Each jaw of a sack claw turns on one of these shafts. All distances are from its middle.

- Bearings: ball bearing inserts with a 20 mm bore at 151 mm each way. Each insert spans 138 to 170 mm and is locked by a set screw.
- Two crank plates, 6 mm thick, centred at 27 mm each way, are fixed on the shaft and turn it.
- Three tine plates, 6 mm thick, centred at 0 and 80 mm each way, are fixed on it too.
- As the jaw shuts, each crank presses on the shaft with up to 6.1 kN, square to it.
- The shaft mustn't wander endways between its bearings.
- It turns by 46°, a few hundred times a day, in cement dust.

The yearly need is 600.

Cranks and tines are welded on, so the shaft is S355, turned from bar. Its diameter follows the bending moment.

In the middle, 6.1 kN × 124 mm on a 42 mm waist gives about 104 MPa. A plain 34 mm shaft would reach 196 MPa there. The waist runs to 89 mm each way, 6 mm past the outer tine, which leaves room for its weld.

Next come 34 mm necks, where 6.1 kN × 62 mm gives 98 MPa; at 28 mm it would be 175 MPa. They meet the waist in a 2 mm radius, as a sharp corner would raise the stress there. The ends are 19.98 mm, to slide into the bearings, and see about 105 MPa.

The necks stop at 137.5 mm, half a millimetre short of the inserts, so their shoulders limit any endwise movement if a set screw slips. At 342 mm overall, the ends stand 1 mm proud of the inserts.

It is the welds that set the waist, not yield. The 104 MPa returns at every full grip, right at the welds of the cranks and the middle tine. Such fillet welds stand a range of about 71 MPa for 2 million cycles, so they last some 640,000 grips, or about 2,100 days at 300 a day. At the plain shaft's 196 MPa, they would crack after some 95,000 grips, or about 320 days.

The links that push the cranks pass 1.4 mm from the waist, so the cranks are welded on their inner faces only. The designers of cranks and tines are asked for 42.3 mm bores, and for roots 4 mm larger in radius than a 34 mm waist needs, which keeps the metal round the bores as wide.

The model, in CadQuery:

```python
"""Jaw shaft."""

import cadquery as cq

LEAD_IN = 1
JAW_SHAFT_D = 20
JAW_SHAFT_L = 342
JAW_WAIST, JAW_NECK = (42, 89), (34, 137.5)  # diameter and half length; the two cranks together press on the middle with up to 12 kN
JAW_NECK_R = 2  # fillet where the necks meet the waist; beside the bearings there is no room for one


def journal(d, half_length):
    """Round bar about z, centred on the origin, with a lead-in at both ends."""
    return (
        cq.Workplane("XY")
        .circle(d / 2)
        .extrude(half_length, both=True)
        .faces("<Z or >Z")
        .edges()
        .chamfer(LEAD_IN)
    )


# the circles where the necks meet the waist
corner_r, corner_z = JAW_NECK[0] / 2 + 1, JAW_WAIST[1] + 1
neck_corners = cq.selectors.BoxSelector(
    (-corner_r, -corner_r, -corner_z), (corner_r, corner_r, corner_z), boundingbox=True
)

shaft = (
    journal(*JAW_WAIST)
    .union(journal(*JAW_NECK))
    .edges(neck_corners)
    .fillet(JAW_NECK_R)
    .union(journal(JAW_SHAFT_D - 0.02, JAW_SHAFT_L / 2))
)

result = shaft
```
